The wooden frame of our blackboard has glued corner joints that reach 45 mm in from each outer edge. In dry winters glue can let go, and boards get stood on their corners. I want each corner backed up from outside: 800 pieces a year.

Take the outer corner of the frame as datum. The two edges meet at a right angle, are 32 mm wide, and the corner itself is chamfered by 1.5 mm. Beyond the joint there's 35 mm of solid pine behind either edge. The board swings between posts that stand 8 mm from its sides, so use well under half of that gap.

A corner carries 40 N of panel weight if the glue has failed, and 120 N when the board is stood on it. Hands slide along these edges, and damp sponges drip on them.

A bent strap of 2 mm S235 takes a quarter of the 8 mm gap and leaves 6 mm. It is 25 mm wide, so it stays inside the 32 mm edge. It is cut flat by laser, bent once, countersunk and zinc plated against damp.

The screws have to miss the joint, or they would hold only the wood that may come loose. Each leg is therefore 100 mm long, with 3 x 20 mm screws at 62 and 88 mm from the corner, in solid pine. If the glue fails, 40 N is shared by two screws in each leg.

The inside of the bend has a radius of 2 mm, one thickness, which the chamfered corner makes room for. The outside is 4 mm round, kinder to hands and floor. Heads sit flush in 6 mm countersinks, with 0.7 mm of steel under them, and the ends of the legs are rounded to 3 mm. That rounds only their outline: the outer arrises stand 2 mm proud of the wood, where they can cut a sliding hand if they are left square. They are therefore rounded by 0.5 mm all round, before the iron is plated.

CAD program (CadQuery, mm):

```python
"""Corner iron."""

import cadquery as cq

IRON_LEG, IRON_T = 100, 2
IRON_W, IRON_R, IRON_END_R = 25, 2, 3
IRON_EASE = 0.5  # radius on the outer arrises, where hands slide
IRON_SCREWS = (62, 88)  # from the corner of the frame
IRON_SCREW = (3, 20)
CLEARANCE = {3: 3.4, 4: 4.5}

d = IRON_SCREW[0]
iron = (
    cq.Workplane("XY")
    .polyline([(0, 0), (0, -IRON_LEG), (IRON_T, -IRON_LEG), (IRON_T, IRON_T), (-IRON_LEG, IRON_T), (-IRON_LEG, 0)])
    .close()
    .extrude(IRON_W / 2, both=True)
)
iron = iron.edges(cq.selectors.NearestToPointSelector((0, 0, 0))).fillet(IRON_R)
iron = iron.edges("|Z and >X and >Y").fillet(IRON_R + IRON_T)
iron = iron.edges("<X and |Y").fillet(IRON_END_R)
iron = iron.edges("<Y and |X").fillet(IRON_END_R)
# The outer arrises are one smooth loop, so the fillet runs on from these two edges all round
iron = iron.faces(">Y").edges("|X").fillet(IRON_EASE)

iron = (
    iron.copyWorkplane(cq.Workplane("ZX", origin=(0, IRON_T, 0)))
    .pushPoints([(0, -x) for x in IRON_SCREWS])
    .cskHole(CLEARANCE[d], 2 * d, 90, depth=2 * IRON_T)
)
iron = (
    iron.copyWorkplane(cq.Workplane("YZ", origin=(IRON_T, 0, 0)))
    .pushPoints([(-y, 0) for y in IRON_SCREWS])
    .cskHole(CLEARANCE[d], 2 * d, 90, depth=2 * IRON_T)
)

result = iron
```
